Under and behind the granite beam of a moving bridge, this part hides a glass scale from the front, guards a belt from behind and carries a rolling cable loop; 100 a year. From the left leg's panel, the beam's front face and its underside, it has 1064 mm between panels, M5 threads in the beam at x = 52.5, 372.5, 692.5 and 1012.5, y = 11, and on a bracket at each leg, with undersides at z = −58, M5 threads at x = 16.5 and 1047.5, y = 55 and 275. The carriage reaches down to z = −35 behind the beam, the belt runs at y = 210 up to z = 147, hoses lie out to y = 292, and the cable loop's end needs two M6 at x = 559.5, y = 209 and 253. Nothing may hang below z = −74, and every kilogram loads the bridge's air bearings.

One long fold does all three jobs. A flange lies under the beam, a front wall at y = 24 drops in front of the scale, a floor carries the cables, and a rear wall at y = 300 rises to z = 160, 13 mm above the belt.

The floor's underside is at z = −60, so its upper face meets the leg brackets and is screwed up against them from below. The carriage then passes 23 mm above the floor.

In 2 mm aluminium the tray weighs about 3.3 kg. Steel of the same thickness would bring nearly 10 kg, all of it on the air bearings. The folds make it stiff enough for cables.

Aluminium grows more than granite, about 0.17 mm over this length for 10 °C. All eight fixing holes are slots with 3 mm of play along the beam. The tray slides in them only if its screws are drawn lightly: at 4 N m friction holds about 800 N at each, and the tray pulls on the stone. So all eight are drawn to 0.5 N m, which leaves about 100 N each, and go in with thread lock. Along the beam the slots also take up the error of the welded brackets. Across it an M5 screw has only 0.25 mm each way in a 5.5 mm slot, and a welded bracket can be out by 1 mm, so the brackets' threads must be drilled and tapped after welding. The sheet is laser cut, folded and coated black.

The part in CadQuery (millimetres):

```python
"""Beam tray. Hides the X scale from the front, guards the belt from behind, and carries the cables. It hangs on the beam and on a bracket at each leg; slots let it grow.
Here the left leg's panel is at x = 149.5, the beam's front face at y = 0 and its underside at z = -290."""

import cadquery as cq

SIDES = (-1, 1)
HEAVY_SHEET = 2
PLATE = 20
CLEARANCE = {5: 5.5, 6: 6.6}
TRAVEL_X = 850
OVERTRAVEL = 2
RANGE_X = (146 - TRAVEL_X - 2 * OVERTRAVEL, 146)
PAD_LIFT = 5
RAIL_X = 1305
BEAM_H = 290
BEAM_D = 140
LEFT_X = 68
LEFT_TUBE = (120, 200)
RIGHT_TUBE = (140, 240)
TRAY_X, TRAY_Y, TRAY_DROP, TRAY_WALL = (152, 1211), (24, 300), 60, 220
TRAY_BRACKET_Y = 165
TRAY_BOLTS = (38, 110)
TRAY_PLAY = 3
CARRIAGE_X = 955
SPACER_L = 30
CARRIER_END_SIZE = (20, 58, 36)
CARRIER_BOLTS = 22
MEDIUM_H = 18

REAR_Y = BEAM_D + MEDIUM_H + PAD_LIFT + PLATE
X_CARRIER_START = (CARRIAGE_X + sum(RANGE_X) / 2 + 35, REAR_Y + SPACER_L + CARRIER_END_SIZE[2] / 2)
TRAY_BRACKETS = (LEFT_X + LEFT_TUBE[0] / 2, RAIL_X - RIGHT_TUBE[0] / 2)
TRAY_CARRIER_SCREWS = [(X_CARRIER_START[0], X_CARRIER_START[1] + s * CARRIER_BOLTS) for s in SIDES]
TRAY_SCREWS = [(x, 11) for x in range(TRAY_X[0] + 50, TRAY_X[1], 320)]
TRAY_END_SCREWS = [
    (x - side * TRAY_BOLTS[0], TRAY_BRACKET_Y + s * TRAY_BOLTS[1])
    for side, x in zip(SIDES, TRAY_BRACKETS)
    for s in SIDES
]

(front, back), floor, flange = TRAY_Y, -BEAM_H - TRAY_DROP, -BEAM_H - HEAVY_SHEET
t = HEAVY_SHEET

# The sheet's two sides, as (y, z)
line = [(2, flange), (front, flange), (front, floor), (back, floor), (back, floor + TRAY_WALL)]
inner = [(2, flange + t), (front + t, flange + t), (front + t, floor + t), (back - t, floor + t), (back - t, floor + TRAY_WALL)]


def along(corners):
    """Picks the edges that run along x through the given corners."""
    return lambda e: any(abs(e.Center().y - y) < 0.01 and abs(e.Center().z - z) < 0.01 for y, z in corners)


# Sheet that is bent with an inner radius of one thickness
tray = (
    cq.Workplane("YZ", origin=(TRAY_X[0], 0, 0))
    .polyline(line + inner[::-1])
    .close()
    .extrude(TRAY_X[1] - TRAY_X[0])
)
tray = tray.edges("|X").filter(along([line[1], inner[2], inner[3]])).fillet(t)
tray = tray.edges("|X").filter(along([inner[1], line[2], line[3]])).fillet(2 * t)

slots = (
    cq.Workplane("XY", origin=(0, 0, floor - 1))
    .pushPoints(TRAY_SCREWS + TRAY_END_SCREWS)
    .slot2D(TRAY_PLAY + CLEARANCE[5], CLEARANCE[5])
    .extrude(TRAY_WALL)
)
carrier_holes = (
    cq.Workplane("XY", origin=(0, 0, floor - 1))
    .pushPoints(TRAY_CARRIER_SCREWS)
    .circle(CLEARANCE[6] / 2)
    .extrude(TRAY_WALL)
)

result = tray.cut(slots).cut(carrier_holes)
```
